At each elbow and wrist of a light robot arm, two rods hang on ball joints, one at each side. We need the piece that carries the pair of balls.

The datum is the middle of the joint. The ball centres belong 42 mm to each side, within a few tenths, because both rods must stay parallel. Each ball has an M5 stud, 8 mm long, whose shoulder is 14 mm from the ball's centre. The piece passes through a 20 mm square bar of slotted aluminium profile at the elbow, by way of the 6 mm slots in two of its sides, or a 30 mm wide aluminium block at the wrist. Both will be bored to suit. In each, an M5 set screw with a 3.5 mm dog point reaches the datum at right angles and has to keep the piece centred and stop it from turning.

At the arm's peak torque each ball pulls with up to 120 N, in any direction across the piece. Soil dust; 12 a year.

A plain round pin does it: 10 mm in diameter and 56 mm long, which is the 84 mm between balls less two stud shoulders of 14 mm. Each end is tapped M5, 10 mm deep, for its stud.

The elbow is the worse place, since the bar is only 20 mm wide and the ball overhangs it by 32 mm. At the bar's face the pin sees 120 × 32 / 98 mm³ = 39 MPa. It bends most in the middle, when both balls pull the same way. The dog point's hole leaves 45 mm³ there, so the pin sees 120 × 42 / 45 mm³ = 112 MPa at most. C45 yields at about 340 MPa and carries that with ease, and its threads stand repeated fitting better than aluminium would. The blind threads end before the bar's face, so they take nothing from the pin inside the bar.

A 3.6 mm hole through the middle takes the dog point. It centres the pin and keeps it from turning while a stud is tightened. The outside is ground 0.02 mm under 10 mm, to slide into a reamed bore without rattling. It is blackened and oiled against rust.

CAD program (CadQuery, mm):

```python
"""Cross pin, along z from one end at z = 0. The middle of the joint is at z = 28, and the dog point's hole runs along x."""

import cadquery as cq

PITCH = {3: 0.5, 4: 0.7, 5: 0.8, 6: 1, 8: 1.25, 10: 1.5, 12: 1}  # M12 is the sensors' fine thread
LEAD_IN = 0.5
SLIP = 0.02  # a ground shaft is this much under its reamed bore
ROD_GAP = 84
STUD_REACH = 14
CROSS_PIN_D, CROSS_PIN_LENGTH, CROSS_PIN_THREAD = 10, ROD_GAP - 2 * STUD_REACH, (5, 10)
DOG_POINT = (3.5, 2.5)  # ISO 4028 M5; it centres a cross pin by the hole in its middle


def tap_drill(d):
    return round(d - PITCH[d] + 0.01, 1)


def blind_tap(d, depth):
    """A tapped hole up from z = 0. It ends in the drill's point, three pitches below its thread."""
    core, floor = tap_drill(d), depth + 3 * PITCH[d]
    return (
        cq.Workplane("XZ")
        .polyline([(0, 0), (d / 2, 0), (d / 2, depth), (core / 2, depth), (core / 2, floor), (0, floor + 0.3 * core)])
        .close()
        .revolve(360, (0, 0), (0, 1))
    )


thread = blind_tap(*CROSS_PIN_THREAD)
cross_hole = (
    cq.Workplane("YZ", origin=(0, 0, CROSS_PIN_LENGTH / 2))
    .circle((DOG_POINT[0] + 0.1) / 2)
    .extrude(CROSS_PIN_D / 2, both=True)
)

pin = (
    cq.Workplane("XY")
    .circle((CROSS_PIN_D - SLIP) / 2)
    .extrude(CROSS_PIN_LENGTH)
    .faces("<Z or >Z")
    .edges()
    .chamfer(LEAD_IN)
    .cut(thread)
    .cut(thread.mirror("XY", (0, 0, CROSS_PIN_LENGTH / 2)))
    .cut(cross_hole)
)

result = pin
```
